A robot arm turns on a low turret. This housing turns with the arm and holds the turret's worm drive. Datum: turret axis, z = 0 at the underside; the arm reaches toward −x.

- From below: crossed roller bearing 50 × 66 × 8 at z = 0 to 8, held by a ring 84 mm across with eight M3 screws on a 72.5 mm circle; worm wheel 63.2 mm across at z = 12 to 24.
- Worm: parallel to y at x = 39.1, z = 18. Bearings of 28 mm at y = 20 to 28 and −26 to −34. Motor face at y = 34, 12 mm pilot, four M3 on a 19 mm circle. Cap at y = −34, M3 screws 12 mm above and below and 13 mm to each side. The worm's cross pin, a 3 × 14 mm spring pin at y = 17, must be reachable.
- Top face z = 34: the arm's foot, x = −27 to 28, with M5 screws at x = −18 and 16, y = 6.5 and 19.
- Encoder, 20 × 6 mm, on the axis at z = 26 to 32.
- Shoulder barrel: 78.5 mm across, axis x = −72, z = 50.
- Loads: 120 N·m tilting, 70 N·m turning.
- 40 a year, outdoors.

Bearing, wheel and worm must keep their centre distance under 70 / 0.030 = 2.3 kN along the worm. I mill all their seats into one block of 6061.

The plan is a circle of 39.5 mm radius with a square back for the worm. The worm's 28 mm bore leaves 4 mm of wall below and behind it, and 2 mm above. From below, a 66 mm bore takes the bearing and a 64 mm bore clears the wheel. The ring's M3 holes have 1.75 mm of metal on each side.

The roof is 9.5 mm thick, all of it thread for the M5 screws. Tilting loads the rear pair with about 120 / 0.090 = 1.3 kN each. The encoder sits in a pocket of the roof.

At the front, the top is cut down by 7 mm, because the shoulder barrel would strike the corner. The port for the worm's pin and its grease is in the back wall, at y = 17 and z = 18. In the underside, the bearing's ring would cover 1.4 mm of an M4 port. The port is M5, because the spring pin, 3.3 to 3.5 mm across before it is driven, is too thick for the 3.2 mm bore of an M4 thread; the 4.1 mm of an M5 lets it through. An M5 × 5 mm set screw closes the port.

The model, in FreeCAD:

```python
"""Turret housing. Heights count from the ground: the underside, z = 0 in the brief, is at z = 172 here."""

import math
import FreeCAD as App
import Part
from FreeCAD import Vector

MODULE = 1.5
WORM_D = 18
WORM_HALF = 34
WORM_BEARINGS = (-28, 26)
WORM_PIN = -17
WHEEL_W = 12
HELIX = math.degrees(math.asin(MODULE / WORM_D))
WORM_LEAD = math.pi * MODULE / math.cos(math.radians(HELIX))
BIG_TEETH = 40
BIG_CENTRE = round(WORM_D / 2 + BIG_TEETH * WORM_LEAD / (2 * math.pi), 1)
WORM_CAP_SCREWS = (12, 13)
GEARMOTOR_PCD = 19
TURRET_BEARING_Z = 172
TURRET_WORM_Z = 190
TURRET_TOP = 206
TURRET_R = 39.5
TURRET_RING_PCD = 72.5
FOOT_SCREWS = [(a, n) for a in (-18, 16) for n in (6.5, 19)]
PITCHES = {2: 0.4, 2.5: 0.45, 3: 0.5, 4: 0.7, 5: 0.8, 6: 1, 8: 1.25}
CLEAR = {2: 2.4, 2.5: 2.9, 3: 3.4, 4: 4.5, 5: 5.5, 6: 6.6}
X, Y, Z = Vector(1, 0, 0), Vector(0, 1, 0), Vector(0, 0, 1)


def polar(r, angle):
    return r * math.cos(math.radians(angle)), r * math.sin(math.radians(angle))


def circle_of(pcd, count, z, start=0):
    return [Vector(*polar(pcd / 2, start + 360 * k / count), z) for k in range(count)]


def level(spots, z):
    return [Vector(p[0], p[1], z) for p in spots]


def outline(z, rear, half, radius):
    """The turret's circle with a square back, its two inside corners rounded."""
    cx = math.sqrt((TURRET_R + radius) ** 2 - (half + radius) ** 2)
    centre = Vector(cx, half + radius, 0)
    inward = centre * (-1 / centre.Length)
    middle = (inward - Y).normalize()
    on_circle = centre + inward * radius
    on_arc = centre + middle * radius

    def at(x, y):
        return Vector(x, y, z)

    edges = [
        Part.LineSegment(at(cx, -half), at(rear, -half)),
        Part.LineSegment(at(rear, -half), at(rear, half)),
        Part.LineSegment(at(rear, half), at(cx, half)),
        Part.Arc(at(cx, half), at(on_arc.x, on_arc.y), at(on_circle.x, on_circle.y)),
        Part.Arc(at(on_circle.x, on_circle.y), at(-TURRET_R, 0), at(on_circle.x, -on_circle.y)),
        Part.Arc(at(on_circle.x, -on_circle.y), at(on_arc.x, -on_arc.y), at(cx, -half)),
    ]
    return Part.Face(Part.Wire([e.toShape() for e in edges]))


def drill(body, spots, way, d, depth, lead_in=0.0):
    """Holes in a face that looks along way."""
    for p in spots:
        body = body.cut(Part.makeCylinder(d / 2, depth, p, way * -1))
        if lead_in:
            body = body.cut(Part.makeCone(d / 2 + lead_in, d / 2, lead_in, p, way * -1))
    return body


def tap(body, spots, way, m, depth, blind=True):
    body = drill(body, spots, way, m, depth)
    if blind:
        body = drill(body, spots, way, round(m - PITCHES[m], 2), depth + 3 * PITCHES[m])
    return body


def worm_room(body, centre, side):
    """The bore for a worm and its two bearings, the holes of its cap, the wall that its motor is screwed to,
    and in the wall behind it, whose face lies at side, a port for its grease and its cross pin, which an M4 thread would stop."""
    cap = Vector(centre, -WORM_HALF, TURRET_WORM_Z)
    wall = Vector(centre, WORM_HALF, TURRET_WORM_Z)
    up, across = WORM_CAP_SCREWS
    cap_screws = [cap + Vector(i * across, 0, j * up) for i in (-1, 1) for j in (-1, 1)]
    motor_screws = [wall + Vector(p.x, 0, p.y) for p in circle_of(GEARMOTOR_PCD, 4, 0, 45)]
    body = drill(body, [cap], -Y, 28, WORM_HALF - WORM_BEARINGS[0], 0.5)
    body = drill(body, [cap], -Y, 25, 2 * WORM_HALF - 4)
    body = tap(body, cap_screws, -Y, 3, 6)
    body = drill(body, [wall], Y, 12, 5)
    body = drill(body, motor_screws, Y, CLEAR[3], 5)
    return tap(body, [Vector(centre + side, -WORM_PIN, TURRET_WORM_Z)], X, 5, side - 13, blind=False)


TURRET_RING_SCREWS = circle_of(TURRET_RING_PCD, 8, TURRET_BEARING_Z, 22.5)

seat, rear = TURRET_BEARING_Z, BIG_CENTRE + 18
under, top = Vector(0, 0, seat), Vector(0, 0, TURRET_TOP)
housing = outline(seat, rear, WORM_HALF, 4).extrude(Vector(0, 0, TURRET_TOP - seat))
housing = housing.cut(Part.makeBox(22, 100, 7, Vector(-50, -50, TURRET_TOP - 7)))
housing = drill(housing, [under], -Z, 66, 8, 0.5)
housing = drill(housing, [under], -Z, 64, TURRET_WORM_Z + WHEEL_W / 2 + 0.5 - seat)
housing = drill(housing, [top], Z, 20.2, 8)
housing = drill(housing, [top], Z, 12, 11)
housing = tap(housing, level(FOOT_SCREWS, TURRET_TOP), Z, 5, 10, blind=False)
housing = tap(housing, TURRET_RING_SCREWS, -Z, 3, 7)
housing = worm_room(housing, BIG_CENTRE, rear - BIG_CENTRE)

result = housing.removeSplitter()
Part.show(result)
```
